On top of a barn robot a small cabinet with display and stop button stands at hand height, and this part carries it. Heights are from the upper face of its foot, a 6 mm stainless plate with a 25 mm cable hole in its middle. The underside of the plate that carries the cabinet lies at 381 mm, with a 34 mm hole on the same axis. Leads of 5 and 7 mm must run up inside, protected from cows. For a later accessory, another lead should be able to come out at the front, 89 mm up, through a 10 mm rubber plug. A cow may lean on the cabinet with 500 N at 503 mm. Ammonia and splashes are normal, and hands will hold on to it. 200 yearly.

A round tube serves as post, cable duct and handhold in one. I take stock 304 tube of 42 x 2 mm, sawn to 381 mm and welded between the two plates.

The cow's push bends it at the foot with 500 x 0.503 = 252 N m. The section modulus is π (42⁴ - 38⁴) / (32 x 42) = 2,400 mm³, so the stress is 105 MPa, and nominally about 110 at the cable hole, half of the yield of 304. The same push comes from any side, which is another reason for a round section.

The 38 mm bore is wider than the holes in both plates, so the tube never narrows the leads' way. One 10 mm hole in the front wall, 89 mm up, is the later exit and takes the plug until then. It goes through that wall only, so the rear stays whole.

CAD program (CadQuery, mm):

```python
"""Mast."""

import cadquery as cq

DECK_Z = 575
MAST_D = 42
MAST_WALL = 2
MAST_PLUG_Z = 670
MAST_HOLE_D = 10
BOX_H = 232
BOX_Z = 1084
PLATE_T = 6

BOX_LOW_Z = BOX_Z - BOX_H / 2
HEAD_Z = BOX_LOW_Z - PLATE_T
MAST_L = HEAD_Z - DECK_Z - PLATE_T

mast = (
    cq.Workplane("XY")
    .circle(MAST_D / 2)
    .circle(MAST_D / 2 - MAST_WALL)
    .extrude(MAST_L)
)

# cable exit for an optional module
cable_exit = (
    cq.Workplane("XZ", origin=(0, -MAST_D / 2, 0))
    .center(0, MAST_PLUG_Z - DECK_Z - PLATE_T)
    .circle(MAST_HOLE_D / 2)
    .extrude(-3 * MAST_WALL)
)

result = mast.cut(cable_exit)
```
